- This ring closes the drive end of a servo motor, clamps the front bearing's outer ring and holds the shaft seal.
- Datum: the motor's mounting face, depths measured into the motor.
- Bearing: 62 outside, front face at 13.5, in a 62.015 bore.
- Shield: recess 82.4 across with its floor at 9.3; four M4 threads on a 70 circle.
- Shaft seal: 35 x 47 x 7, front face at 2. It runs on a rotating 35 mm sleeve.
- A circlip on the 30 mm shaft turns at 12 to 13.5.
- A pulley turns right at depth 0, so nothing may reach it.
- Load: a spring pushes the bearing forward with 130 N.
- Splash water outside, IP65. 2,000 a year.

The cap must press on the bearing, not on the shield. It is 12.5 mm long and starts at depth 1, so its spigot meets the ring while 0.3 mm is still open under the flange. The screws then clamp the ring for certain.

It is turned from cast-iron hollow bar: every working face is round and comes from few chuckings, and a casting pattern would save little on a ring this small.

- The flange is 82 across and 8 thick. Counterbores 4.2 deep sink the M4 heads, which are 4 high, so the pulley runs clear by 1 mm.
- The seal presses into a 47 mm bore against a 2 mm lip. A cone at the bore's mouth leads it in: it opens to 47.7 mm in 1 mm of depth, which is 19° to the axis where a seal needs 15 to 30°. A mouth of 51.4 mm in the same depth would stand at 66°, and its edge could shave the seal's rubber.
- Behind the lip the bore opens to 55 mm. It clears the circlip and leaves the spigot bearing on the outer ring only.
- An O-ring groove in the spigot closes the gap to the shield.

CAD program (CadQuery, mm):

```python
"""Bearing cap. Z = 0 is its front face, at depth 1 in the motor; Z runs into the motor."""

import cadquery as cq

GLAND_DEPTH = 1.2
GLAND_W = 2
FRONT_BEARING, FRONT_BEARING_AT = (30, 62, 16), 13.5
FRONT_SEAT_PLAY = 0.015
FRONT_SEAT_R = (FRONT_BEARING[1] + FRONT_SEAT_PLAY) / 2
CAP_R, CAP_T, CAP_SCREW_R, CAP_SINK = 41, 8, 35, 4.2
CAP_AT = 1
CAP_L = FRONT_BEARING_AT - CAP_AT
SEAL = (35, 47, 7)
CAP_GLAND = 9.2
SLIP = 0.02
CAP_OUTSIDE = [
    (CAP_R - 0.5, 0),
    (CAP_R, 0.5),
    (CAP_R, CAP_T - 0.5),
    (CAP_R - 0.5, CAP_T),
    (FRONT_SEAT_R - SLIP, CAP_T),
    (FRONT_SEAT_R - SLIP, CAP_L - 0.4),
    (FRONT_SEAT_R - SLIP - 0.4, CAP_L),
]
CAP_INSIDE = [(27.5, CAP_L), (27.5, 10), (21, 10), (21, CAP_T), (SEAL[1] / 2, CAP_T), (SEAL[1] / 2, 1), (SEAL[1] / 2 + 0.35, 0)]  # the cone at the mouth leads the seal in at 19 degrees


def gland(bore_r, start):
    """An O-ring groove in a spigot."""
    return (
        cq.Workplane("XZ")
        .moveTo(bore_r - GLAND_DEPTH, start)
        .rect(GLAND_DEPTH + 0.5, GLAND_W, centered=False)
        .revolve(360, (0, 0, 0), (0, 1, 0))
    )


cap = (
    cq.Workplane("XZ")
    .polyline(CAP_OUTSIDE + CAP_INSIDE)
    .close()
    .revolve(360, (0, 0, 0), (0, 1, 0))
    .cut(gland(FRONT_SEAT_R, CAP_GLAND))
)

# screw holes, counterbored from the front
cap = (
    cap.faces("<Z")
    .workplane(origin=(0, 0, 0))
    .polarArray(CAP_SCREW_R, 0, 360, 4)
    .cboreHole(4.5, 8, CAP_SINK)
)
cap = cap.faces("<Z").edges(cq.selectors.RadiusNthSelector(0)).chamfer(0.3)

result = cap
```
